In a robot's thermal cycler, an aluminium well block is pressed up from below against the deck. A separate piece between them takes the force and keeps the heat in the block.

- Datum: centre of the block, at the deck's underside.
- The block's body, 108 × 72 mm with 3 mm corners, rises through the deck. Its flange, 122 × 88 mm, faces the deck 2 mm below the datum.
- The deck's opening is 128.4 × 86.2 mm, with a 50 mm wide finger notch out to 96.2 mm. It must be closed round the block, because the sample plate stands there.
- Four M4 clamping screws pass at x ±70, y ±38 mm and pull 1,680 N in total.
- The block cycles between 4 and 99 °C, night after night.
- Room: 170 × 108 mm, but at the back only to y = 50 mm in the middle. There the heated cover's drive arm, 14 mm wide, stands when the cover is shut; it comes down through a slot that runs on from the finger notch.
- Condensate and alcohol reach it.
- One per machine, 300 a year.

Metal here would carry the block's heat into the deck, and most thermoplastics would creep under constant load at 99 °C. Phenolic laminate insulates and keeps its thickness, so the piece is a flat 2 mm plate of it, milled to outline.

The block's flange reaches only 0.9 mm past the long edges of the deck's opening, and not at all at the notches. The clamping force crosses the plate in those narrow strips, about 121 mm²: 1,680 / 121 = 14 MPa, well within what the laminate bears in compression.

Outside it is 152 × 98 mm. That covers the opening and its finger notches, so the plate also forms the floor on which the sample plate stands, and it takes in the four screws through 4.5 mm holes. Its back edge, at y = 49 mm, stays 1 mm clear of the cover's drive arm.

The window is 108.4 × 72.4 mm, 0.2 mm clear of the block on each side. From 20 to 99 °C the block grows 108 × 23 × 10⁻⁶ × 79 = 0.2 mm in length, half of the 0.4 mm available.

The window's corners have the same 3 mm radius as the block's, which leaves 0.28 mm there. The hot block's corners move out 0.11 mm. With a 3.5 mm radius the gap would be only 0.08 mm, and they would press on a plate that is still cool.

The model, in build123d:

```python
"""Block retainer. z = 0 is the deck's top, 6 mm above the brief's datum."""

from build123d import *

X, Y, Z = Vector(1, 0, 0), Vector(0, 1, 0), Vector(0, 0, 1)
DOWN = (Align.CENTER, Align.CENTER, Align.MAX)
CUT, SIDES = Mode.SUBTRACT, (-1, 1)
FRONT = -322
SKIN = 4
WAIST = 195
NOSE_UP, RAKE, WAIST_HEIGHT = 4, 9, 208
SHELL = Pos(0, FRONT, WAIST_HEIGHT) * Rot(-NOSE_UP, 0, 0) * Pos(0, -FRONT, -WAIST)
FACE_IN_SHELL = Pos(0, FRONT, WAIST) * Rot(90 - RAKE, 0, 0)
FACE = SHELL * FACE_IN_SHELL
RECESS_LOW = -114
SCREEN_TILT = 23
SCREEN_IN_FACE = Pos(0, RECESS_LOW, -2) * Rot(-SCREEN_TILT, 0, 0) * Pos(0, 57)
SCREEN = FACE * SCREEN_IN_FACE
INSERT_L = 8
SHEET = 2
WALL_X = 315
FLOOR = 70
OUTER_X = WALL_X + SHEET
DECK = 188
DECK_T = 6
BACK = 245
UNDER = DECK - DECK_T
CEILING, PANEL_Y = 540, 348  # in SHELL
SUPPLY = Pos(175, 175, FLOOR) * Rot(0, 0, 180)
BOARD = Pos(-190, 150, FLOOR + 8)
BOARD_HOLES = [(x, y) for x in (-94, 0, 94) for y in (-74, 74)] + [(94, 47)]
LIGHT = SHELL * Pos(0, -120, CEILING - 8) * Rot(180, 0, 0)
LIGHT_HOLES = [(x, 0) for x in (-190, -76, 76, 190)]
UV_LAMP = SHELL * Pos(45, -170, CEILING) * Rot(180, 0, 0)
INLET = SHELL * Pos(90, PANEL_Y, 160) * Rot(-90, 0, 0) * Rot(0, 0, 180)
EARTH, PANEL_EARTH = Pos(110, 290, FLOOR), SHELL * Pos(140, PANEL_Y - SHEET, 160) * Rot(90, 0, 0) * Rot(0, 0, 90)
ARM_X = 339
CYCLER, STRIP, CHIP = Pos(-61, -11, DECK), Pos(67, -107, DECK), Pos(-54, -163, DECK)
RECOVERY = [Pos(165, -42, DECK), Pos(165, -170, DECK)]
SPINDLES = [*RECOVERY, CHIP]
NESTS = [Pos(-228, 88, DECK), Pos(113, 88, DECK)]
BAYS = [Pos(-232, -43, DECK), Pos(-232, -155, DECK)]
NEST_H = 13
BAY_H = 26
STAND_H = 30
RETAINER_T = 2
BLOCK_FLANGE = 3
PELTIER_T = 4
SINK_BASE = 10
BLOCK_SIZE = (108, 72)
DISC_T = 0.4
BLOCK_FOOT = -DECK_T - RETAINER_T - BLOCK_FLANGE
SINK_TOP, SINK_SIZE = BLOCK_FOOT - PELTIER_T, (152, 94)
HOOD_TRAVEL = 112
HOOD_SIZE = (190, 100)
HOOD_LOW = 10
HOOD_H = 22.5
HOOD = CYCLER * Pos(0, HOOD_TRAVEL, HOOD_LOW)
CAM_X = 69
BOWL_T = 1.2
BOWL_FOOT = -64
MOUNT_T = 4
MOUNT = DECK + BOWL_FOOT - MOUNT_T
DAMPERS = [(-135, -205), (-135, -120), (250, -205), (250, 5), (85, 15)]
LID_PIN = 5
RECOVERY_EARS = (-50, 50)
RECOVERY_HINGE, CHIP_HINGE = Pos(241, -106, DECK + LID_PIN), CHIP * Pos(80, 0, LID_PIN)
TIP_HINGE = NESTS[0] * Pos(0, 50, NEST_H + LID_PIN) * Rot(0, 0, 90)
HINGES = [*(RECOVERY_HINGE * Pos(0, y) for y in RECOVERY_EARS), CHIP_HINGE, TIP_HINGE]


def frame(origin, z, x=None):
    return Location(Plane(origin=origin, x_dir=x, z_dir=z))


def seats(way, points, within=Location()):
    """Places for screws whose heads look along way."""
    return [within * frame(p, way) for p in points]


def tipped(y, z):
    """A point of the housing's side view, on the level chassis."""
    return tuple((SHELL * Pos(0, y, z)).position)[1:]


def both_sides(x, points, inward=False):
    return [frame((s * x, *p), X * (-s if inward else s)) for s in SIDES for p in points]


def square(a, b, z=0):
    return [(x * a / 2, y * b / 2, z) for x in SIDES for y in SIDES]


class Rail:
    def __init__(self, width, height, total, gap, car_w, car_l, holes, pitch, seat):
        self.width, self.height, self.total, self.gap = width, height, total, gap
        self.car_w, self.car_l, self.holes, self.pitch, self.seat = car_w, car_l, holes, pitch, seat


RAIL_9 = Rail(9, 6.5, 10, 2, 20, 28.9, (10, 15), 20, 3)
RAIL_12 = Rail(12, 8, 13, 3, 27, 34.7, (15, 20), 25, 3.5)
RAIL_15 = Rail(15, 10, 16, 4, 32, 58.8, (25, 25), 40, 5.5)


class Guide:
    """A miniature ball rail. place lies on its seat under the carriage, with x along the travel."""

    def __init__(self, rail, place, travel, length, side=1):
        self.rail, self.place, self.travel, self.length = rail, place, travel, length
        self.middle = place * Pos(sum(travel) / 2, 0)
        count = int((length - 10) // rail.pitch) + 1
        self.holes = [((k - (count - 1) / 2) * rail.pitch, 0, rail.seat) for k in range(count)]
        self.screws = seats(Z, self.holes[::2], self.middle)
        reach, beside = rail.car_l / 2 + 4.25, side * (rail.width / 2 + 4.75)  # M5 heads end the travel
        self.stops = seats(Z, [(travel[0] - reach, beside, 0), (travel[1] + reach, beside, 0)], place)
        self.sensors = [place * Pos(end, -beside) * Rot(0, 0, turn) * Pos(rail.car_l / 2 + 0.8, 0) for end, turn in zip(travel, (180, 0))]
        self.off_screws = (self.middle * Pos(self.holes[1][0], 0)).position - place.position

    def carried(self, thickness):
        return seats(Z, square(*self.rail.holes, self.rail.total + thickness), self.place)


class Drive:
    """A NEMA 17 lead screw motor. place is its flange, with z along the screw; its nut seats reach further on."""

    def __init__(self, place, reach, body, length, lead):
        self.place, self.body, self.length, self.lead = place, body, length, lead
        self.nut = place * Pos(0, 0, reach)
        self.nut_screws = seats(-Z, [(s * 8, 0, -3.5) for s in SIDES], self.nut)
        self.name = f"lead screw stepper motor 17 x {body}, Tr8 x {lead}, {length} long"

    def screws(self, thickness):
        return seats(Z, square(31, 31, thickness), self.place)

    def feet(self, stand):
        return seats(-Y, [(s * 14, stand - BRACKET_T, 16) for s in SIDES], self.place)


X_TRAVEL, Y_TRAVEL, Z_TRAVEL, MAGNET_TRAVEL = (-384, 61), (-335, 0), (-100, 0), (-81, 0)
PLATE_T, BRACKET_T, STAND, X_STAND = 10, 3, 26, 41
X_FACE, SADDLE_X, SADDLE_LEFT, X_RAILS, X_SCREW_Z = 312, 190, 156, (258, 347), 303
SADDLE_BACK = X_FACE - RAIL_15.total
SADDLE_FRONT = SADDLE_BACK - PLATE_T
BEAM_X = 230
BEAM_FRONT = -175
Y_RAIL_Z = 358
Y_SCREW = (208, 390)
BEAM_RIGHT, STEADY_REACH = BEAM_X + PLATE_T, BEAM_X + PLATE_T / 2 - Y_SCREW[0]
CASE_X = 186
CASE_LOW = 243
CASE_T = 1.5
BAND_TOP = 302
HEAD_FACE = 180
HEAD_T = 8
HEAD_TOP = 486
SLIDER_BACK = 222
HEAD_BACK = HEAD_FACE + HEAD_T
NOZZLE = Pos(104, 140, 276)  # the end of the tip cone; the pipettor's heights count from here
BARREL_L = 62
SHELF_T = 8.5
PUMP_SEAT = 136
CAMERA = frame((104, HEAD_BACK, 336), Y, X)
X_GUIDES = [Guide(RAIL_15, frame((SADDLE_X, X_FACE, z), -Y, X), X_TRAVEL, 510, s) for z, s in zip(X_RAILS, (1, -1))]
Y_GUIDE = Guide(RAIL_15, frame((BEAM_X, (HEAD_BACK + SLIDER_BACK) / 2, Y_RAIL_Z), -X, Y), Y_TRAVEL, 400)
Z_GUIDE = Guide(RAIL_12, frame((NOZZLE.position.X, HEAD_FACE, 446), -Y, Z), Z_TRAVEL, 135)
HOOD_GUIDES = [Guide(RAIL_9, CYCLER * frame((s * 84, HOOD_TRAVEL, 0), Z, Y), (-HOOD_TRAVEL, 0), 145, -s) for s in SIDES]
MAGNET_GUIDE = Guide(RAIL_9, frame((38, 10, UNDER), -Z, Y), MAGNET_TRAVEL, 145)
X_DRIVE = Drive(frame((-256, X_FACE - X_STAND, X_SCREW_Z), X, -Z), SADDLE_LEFT + 256, 48, 570, 8)
Y_DRIVE = Drive(frame((Y_SCREW[0], SADDLE_BACK, Y_SCREW[1]), -Y, -Z), SADDLE_BACK - SLIDER_BACK, 40, 480, 8)
Z_DRIVE = Drive(frame((152, HEAD_FACE - STAND, 316), Z, X), 124, 34, 150, 2)
HOOD_DRIVE = Drive(frame((CYCLER.position.X, 190, UNDER - STAND), -Y, X), 29, 34, 150, 2)
MAGNET_DRIVE = Drive(frame((MAGNET_GUIDE.place.position.X, 88, UNDER - STAND), -Y, X), 42, 34, 150, 2)
STEADIES = [frame((WALL_X, X_FACE - X_STAND, X_SCREW_Z), -X, Y), frame((Y_SCREW[0], BEAM_FRONT, Y_SCREW[1]), -Y, X)]
CLIPS = {
    "Large": {"base": frame((-5, 292, FLOOR), Z, X), "saddle": frame((166, SADDLE_BACK, 234), Y, X), "tray mouth": frame((220, 224, CASE_LOW + CASE_T), Z, Y),
              "tray": frame((220, 74, CASE_LOW + CASE_T), Z, Y), "slider": frame((220, 196, 328), -Z, -Y), "slot": frame((183, SLIDER_BACK, 391.5), Y, -X),
              "head": frame((112, HEAD_BACK, 384), Y, Z)},
    "Medium": {"cycler": frame((-162, 15, UNDER), -Z, Y), "peltier": frame((-135, -78, UNDER), -Z, X), "magnet": frame((10, 150, UNDER), -Z, X)},
    "Small": {"y motor": frame((212, SADDLE_FRONT, 318), -Y, Z), "pump": frame((86, HEAD_FACE + HEAD_T / 2, 420), -X, Z), "z sensor": frame((92, HEAD_BACK, 440), Y, Z),
              "hood": HOOD * frame((-7, 55, -24), -X, Z), "loop": frame((-125, 116, UNDER), -Z, X), "stand": frame((70, 45, UNDER), -Z, Y)}}


class Fix:
    def __init__(self, head, d, length, places):
        self.head, self.d, self.length, self.places = head, d, length, places


FIX = {
    "base": Fix("Button", 4, 8, both_sides(OUTER_X, [(y, FLOOR + 11) for y in (-215, 40, 295)])),
    "deck rails": Fix("Button", 4, 8, both_sides(OUTER_X, [(y, UNDER - 13) for y in (-160, 0, 160)])),
    "back wall": Fix("Button", 4, 8, both_sides(OUTER_X, [(BACK + 10, z) for z in (215, 480)])),
    "ceiling": Fix("Button", 4, 8, both_sides(OUTER_X, [tipped(y, CEILING - 11) for y in (-165, 70, 300)])),
    "rear panel": Fix("Button", 4, 8, both_sides(OUTER_X, [tipped(PANEL_Y - 13, z) for z in (225, 500)])),
    "deck": Fix("Button", 4, 12, seats(Z, [(s * 301, y, DECK) for s in SIDES for y in (-222, 0, 222)])),
    "upper covers": Fix("Button", 4, 8, both_sides(WALL_X, [tipped(*p) for p in ((-170, 428), (-178, 328), (200, 428), (200, 260))], True)),
    "lower covers": Fix("Button", 4, 8, both_sides(WALL_X, [tipped(*p) for p in ((-120, 150), (-120, 105), (265, 175), (265, 130))], True)),
    "chin": Fix("Button", 4, 8, both_sides(WALL_X, [tipped(-278, 135), tipped(-283, 105)], True)),
    "door": Fix("Button", 4, 8, both_sides(ARM_X, [tipped(*p) for p in ((-222, 490), (-242, 360), (-261, 240))], True)),
    "top cover": Fix("Button", 4, 8, seats(-Z, [(s * 270, y, CEILING) for s in SIDES for y in (-70, 60)], SHELL)),
    "screen": Fix("Button", 4, 8, seats(-Z, square(184, 70, -SKIN - INSERT_L - 2), SCREEN)),
    "supply": Fix("Button", 4, 5, seats(-Z, square(150, 50, -SHEET), SUPPLY)),
    "fan": Fix("Cap", 4, 45, seats(Z, square(105, 105, FLOOR - DECK + 38), CYCLER)),
    "board": Fix("Button", 3, 6, seats(Z, [(*p, 1.6) for p in BOARD_HOLES], BOARD)),
    "light": Fix("Button", 3, 6, seats(Z, [(*p, 1.6) for p in LIGHT_HOLES], LIGHT)),
    "uv lamp": Fix("Button", 3, 6, seats(Z, [(s * 26, 0, 2) for s in SIDES], UV_LAMP)),
    "inlet": Fix("Cap", 3, 8, seats(Z, [(s * 20, 0, 3) for s in SIDES], INLET)),
    "earth": Fix("Button", 4, 16, seats(-Z, [(0, 0, -SHEET)], EARTH)),
    "panel earth": Fix("Button", 4, 16, seats(-Z, [(0, 0, -SHEET)], PANEL_EARTH)),
    "dampers": Fix("Cap", 6, 10, seats(Z, [(*p, MOUNT + MOUNT_T) for p in DAMPERS])),
    "posts": Fix("Cap", 6, 10, seats(-Z, [(*p, FLOOR - SHEET) for p in DAMPERS])),
    "spindles": Fix("Cap", 3, 10, [p for s in SPINDLES for p in seats(Z, square(22, 22, BOWL_FOOT + BOWL_T), s)]),
    "stack": Fix("Cap", 4, 25, seats(-Z, square(140, 76, SINK_TOP - SINK_BASE - 2 * DISC_T), CYCLER)),
    "cams": Fix("Cap", 3, 12, seats(-Z, [(s * CAM_X, y, -DECK_T) for s in SIDES for y in (58, 72)], CYCLER)),
    "hood rails": Fix("Cap", 3, 8, [p for g in HOOD_GUIDES for p in g.screws]),
    "hood stops": Fix("Cap", 5, 5, HOOD_GUIDES[1].stops),
    "hood": Fix("Button", 3, 25, [p for g in HOOD_GUIDES for p in g.carried(HOOD_H)]),
    "hood arm": Fix("Cap", 3, 16, seats(Y, [(0, HOOD_SIZE[1] / 2 + PLATE_T, z) for z in (5, 14)], HOOD)),
    "hood bracket": Fix("Button", 4, 8, HOOD_DRIVE.feet(STAND)),
    "hood motor": Fix("Button", 3, 6, HOOD_DRIVE.screws(BRACKET_T)),
    "hood nut": Fix("Cap", 3, 10, HOOD_DRIVE.nut_screws),
    "magnet rail": Fix("Cap", 3, 8, MAGNET_GUIDE.screws),
    "magnet stops": Fix("Cap", 5, 5, MAGNET_GUIDE.stops),
    "carrier": Fix("Cap", 3, 30, MAGNET_GUIDE.carried(27.5)),
    "magnet bracket": Fix("Button", 4, 8, MAGNET_DRIVE.feet(STAND)),
    "magnet motor": Fix("Button", 3, 6, MAGNET_DRIVE.screws(BRACKET_T)),
    "magnet nut": Fix("Cap", 3, 10, MAGNET_DRIVE.nut_screws),
    "stand": Fix("Cap", 4, 35, seats(-Z, [(3, s * 80, -DECK_T - STAND_H) for s in SIDES], STRIP)),
    "bays": Fix("Cap", 3, 30, [p for b in BAYS for p in seats(-Z, square(60, 100, -DECK_T - BAY_H), b)]),
    "hinges": Fix("Cap", 3, 12, [p for h in HINGES[:3] for p in seats(-Z, [(9.5, s * 9, -LID_PIN - DECK_T) for s in SIDES], h)]),
    "tip hinge": Fix("Button", 3, 25, seats(-Z, [(9.5, s * 9, -LID_PIN - NEST_H - DECK_T) for s in SIDES], TIP_HINGE)),
    "nests": Fix("Cap", 3, 12, [p for n in NESTS for p in seats(-Z, [(s * 45, s * 54, -DECK_T) for s in SIDES], n)]),
    "x plate": Fix("Button", 5, 12, both_sides(OUTER_X, [(X_FACE + PLATE_T / 2, z) for z in (252, 303, 353)])),
    "x rails": Fix("Cap", 3, 12, [p for g in X_GUIDES for p in g.screws]),
    "x stops": Fix("Cap", 5, 6, X_GUIDES[1].stops),
    "saddle": Fix("Cap", 3, 14, [p for g in X_GUIDES for p in g.carried(PLATE_T)]),
    "x block": Fix("Button", 4, 16, seats(Y, [(SADDLE_LEFT + 17, SADDLE_BACK, X_SCREW_Z + s * 10) for s in SIDES])),
    "x bracket": Fix("Button", 4, 8, X_DRIVE.feet(X_STAND)),
    "x motor": Fix("Button", 3, 6, X_DRIVE.screws(BRACKET_T)),
    "x nut": Fix("Cap", 3, 10, X_DRIVE.nut_screws),
    "x steady": Fix("Button", 4, 16, seats(Z, [(STEADY_REACH, s * 8, PLATE_T) for s in SIDES], STEADIES[0])),
    "x sensor": Fix("Cap", 3, 12, seats(Z, [(11, 0, 6)], X_GUIDES[0].sensors[0])),
    "beam": Fix("Cap", 5, 20, seats(Y, [(BEAM_X + PLATE_T / 2, SADDLE_BACK, z) for z in (274, 382, 397)])),
    "y rail": Fix("Cap", 3, 12, Y_GUIDE.screws),
    "y stops": Fix("Cap", 5, 6, Y_GUIDE.stops),
    "slider": Fix("Cap", 3, 16, Y_GUIDE.carried(12.5)),
    "y motor": Fix("Cap", 3, 14, Y_DRIVE.screws(PLATE_T)),
    "y nut": Fix("Cap", 3, 10, Y_DRIVE.nut_screws),
    "y steady": Fix("Button", 4, 16, seats(Z, [(STEADY_REACH, s * 8, PLATE_T) for s in SIDES], STEADIES[1])),
    "y sensor": Fix("Cap", 3, 12, seats(Z, [(11, 0, 6)], Y_SENSOR := frame((BEAM_X, 229, Y_RAIL_Z - 16.8), -X, -Z))),
    "beam roof": Fix("Button", 3, 6, seats(X, [(BEAM_RIGHT + CASE_T, y, 392) for y in (-120, 200)])),
    "beam tray": Fix("Button", 3, 6, seats(X, [(BEAM_RIGHT + CASE_T, y, 258) for y in (-120, 200)])),
    "beam side": Fix("Button", 3, 6, seats(-X, [(CASE_X, y, BAND_TOP + 6) for y in (-120, 30, 110)])),
    "beam cap": Fix("Button", 3, 12, seats(X, [(BEAM_RIGHT + 5, BEAM_FRONT + 6, z) for z in (285, 330)])),
    "head": Fix("Button", 4, 16, seats(-Y, [(x, HEAD_FACE, 394.5) for x in (138, 168)])),
    "head cover": Fix("Button", 3, 12, seats(Z, [(x, HEAD_FACE + HEAD_T / 2, HEAD_TOP) for x in (128, 165)])),
    "z rail": Fix("Cap", 3, 10, Z_GUIDE.screws),
    "z stops": Fix("Cap", 5, 6, Z_GUIDE.stops),
    "z slide": Fix("Button", 3, 12, Z_GUIDE.carried(9)),
    "z arm": Fix("Cap", 3, 35, seats(-X, [(-14, 22.5, z) for z in (170, 185)], NOZZLE)),
    "z bracket": Fix("Button", 4, 8, Z_DRIVE.feet(STAND)),
    "z motor": Fix("Button", 3, 6, Z_DRIVE.screws(BRACKET_T)),
    "z nut": Fix("Cap", 3, 10, Z_DRIVE.nut_screws),
    "z sensor": Fix("Cap", 3, 12, seats(Z, [(11, 0, 6)], Z_GUIDE.sensors[1])),
    "pump": Fix("Cap", 2.5, 10, seats(-Z, square(23, 23, PUMP_SEAT - 7), NOZZLE)),
    "barrel": Fix("Cap", 3, 12, seats(Z, [(s * 8, 0, BARREL_L + SHELF_T) for s in SIDES], NOZZLE)),
    "camera": Fix("Cap", 3, 8, seats(Z, [(s * 12, -16, 3) for s in SIDES], CAMERA)),
    **{f"{name} clip": Fix("Button", 3, 6, [place * Pos(0, 0, 2)]) for places in CLIPS.values() for name, place in places.items()},
}
CLEARANCE = {2.5: 2.9, 3: 3.4, 4: 4.5, 5: 5.5, 6: 6.6}


def pad(size, r, low, high, at=((0, 0),), mode=Mode.ADD):
    """Blocks with round upright corners."""
    with BuildSketch(Plane.XY.offset(low)) as outline:
        with Locations(list(at)):
            RectangleRounded(*size, r)
    extrude(outline.sketch, high - low, mode=mode)


def bore(places, d, depth, within=Location()):
    with Locations([within.inverse() * p for p in places]):
        Cylinder(d / 2, depth, align=DOWN, mode=CUT)


def clear(*names, within=Location()):
    for fix in map(FIX.get, names):
        bore(fix.places, CLEARANCE[fix.d], fix.length, within)


with BuildPart() as part:
    pad((SINK_SIZE[0], 98), 4, -DECK_T - RETAINER_T, -DECK_T)
    pad((BLOCK_SIZE[0] + 0.4, BLOCK_SIZE[1] + 0.4), 3, -20, 0, mode=CUT)  # the block's own corner radius, to clear it when hot
    clear("stack", within=CYCLER)

result = part.part
```
